A small clear flap covers the battery switch on an outdoor inverter, and it needs a pin to turn on. The hinge axis is upright, and the pin is pushed in from above; call the top of the plastic frame zero.

The frame has two ears, each about 2.2 thick, with a bore of 1.98; over both it measures 34.5. Between them sit the flap's two knuckles, 6 long and 6 across, with a bore of 2.2. The pin must stay put for years without a tool or a second part, and must not stick out below.

Opening the flap takes about 1 N, through 104 degrees. Rain and dirt get at the hinge. One pin per product: 20,000 a year.

The bores ask for a 2 mm pin: 0.02 tight in the frame and 0.2 loose in the knuckles, so it stays still while the flap turns. I head it from 304 stainless wire, since plating would wear off in a hinge that gets wet.

A head 3.4 across and 0.7 high rests on the upper ear, so the pin cannot fall through. A knurl rolled just under the head bites into that ear and keeps the pin from working upward; a plain shank, only 0.02 tight, could creep out over the years. The knurl has 20 straight teeth, 2.5 long from the head down, 2.1 across their crests and 1.9 across their roots, so the crests are 0.12 tight. It grips the ear's whole thickness, and the 0.3 that comes out below is still 0.1 loose in a knuckle's bore. The shank is 34 long and ends 0.5 inside the lower ear's outer face, so nothing sticks out, yet both ears hold it.

The last 0.5 tapers to 1.6 across, which leads the pin through the knuckles and into the second tight bore. The load of 1 N is far below what a 2 mm pin bears.

CAD program (build123d, mm):

```python
"""Hinge pin. Hangs by its head on top of the frame; a knurl under the head bites into the frame."""

import math
from build123d import *

HINGE_PIN = 2
HINGE_PIN_L = 34
HINGE_HEAD = (3.4, 0.7)
HINGE_KNURL = 2.5  # length, from the head down
KNURL_CREST, KNURL_ROOT, KNURL_TEETH = 2.1, 1.9, 20


def outline(plane, points):
    """A polygon through (u, v) or (u, v, corner radius)."""
    if sum(a[0] * b[1] - a[1] * b[0] for a, b in zip(points, points[1:] + points[:1])) < 0:
        points = points[::-1]
    with BuildSketch(plane) as sketch:
        Polygon(*[p[:2] for p in points], align=None)
        for r in sorted({p[2] for p in points if len(p) == 3}):
            fillet([v for v in sketch.vertices() if any(p[2:] == (r,) and math.dist(p[:2], (v.X, v.Y)) < 1e-4 for p in points)], r)
    return sketch.sketch


def hinge_pin_profile():
    """Under the head only a core, which the knurl's teeth enclose."""
    r, head, high, core = HINGE_PIN / 2, HINGE_HEAD[0] / 2, HINGE_HEAD[1], KNURL_ROOT / 2 - 0.1
    return [(0, -HINGE_PIN_L), (r - 0.2, -HINGE_PIN_L), (r, 0.5 - HINGE_PIN_L), (r, -HINGE_KNURL), (core, -HINGE_KNURL), (core, 0),
            (head, 0), (head, high - 0.2), (head - 0.2, high), (0, high)]


def knurl_profile():
    """Crests and roots by turns, seen along the pin."""
    step, radii = math.pi / KNURL_TEETH, [KNURL_CREST / 2, KNURL_ROOT / 2] * KNURL_TEETH
    return [(r * math.cos(k * step), r * math.sin(k * step)) for k, r in enumerate(radii)]


with BuildPart() as pin:
    revolve(outline(Plane.XZ, hinge_pin_profile()), Axis.Z)
    extrude(outline(Plane.XY, knurl_profile()), -HINGE_KNURL)

result = pin.part
```
